- Upper end of a 7 litre water heater in a calf feeder; it carries the heating element.
- Datum: boiler axis, y to the rear.
- Shell: 1.5 mm stainless, 150 inside, welded to this part.
- Heater boss on the axis, welded in: spigot 56 across and 4 long, shoulder 62. A 1.5 kg screw-in heater with a head 69 across its corners is tightened into it.
- Two screwed fittings, M10 × 1 with 8 of thread and 14 hexagons: the water outlet on the front side and a temperature probe on the right. Both need room for a spanner.
- Open to a spout about 0.22 m higher, so there is hardly any pressure.
- Warm, chlorinated tap water. 800 a year.

Pressure doesn't size this plate: 0.22 m of water is 2.2 kPa. The threads do. The fittings have 8 of thread, so a plate 7.94 thick takes nearly all of it without welded-in sockets. The same thickness resists the torque when the heater is tightened.

The disc is 158 across and stands 2.5 past the shell, which gives the seam a ledge. The middle hole is 56.3, a close fit for the boss's spigot before welding.

Both ports lie 52 from the axis, one at the front and one at the right. Seen from above, that leaves at least 9 between their hexagons and the heater's head, and keeps them well inside the shell.

316 is chosen for warm chlorinated water. The outline and middle hole are laser cut; the ports are drilled and tapped in a jig, as a cut edge is too rough for a thread.

CAD program (FreeCAD, mm):

```python
"""Boiler top."""

import FreeCAD as App
import Part
from FreeCAD import Vector

THICK = 7.94
PORT = 10
BOILER_R = 75
BOILER_END = THICK
BOILER_PORTS = [(0, -52), (52, 0)]
BOSS_HEIGHT = 18
BOSS_OUT = [(27.5, -4), (28, -3.5), (28, 0), (31, 0), (31, 17.5), (30.5, BOSS_HEIGHT)]


def holes(shape, points, d, reach=10):
    tools = [Part.makeCylinder(d / 2, 2 * reach, Vector(x, y, -reach)) for x, y in points]
    return shape.cut(tools)


ports = BOILER_PORTS
boss = 2 * BOSS_OUT[1][0] + 0.3

end = Part.makeCylinder(BOILER_R + 4, BOILER_END)
end = holes(end, ports, PORT)
end = holes(end, [(0, 0)], boss)

result = end
Part.show(result)
```
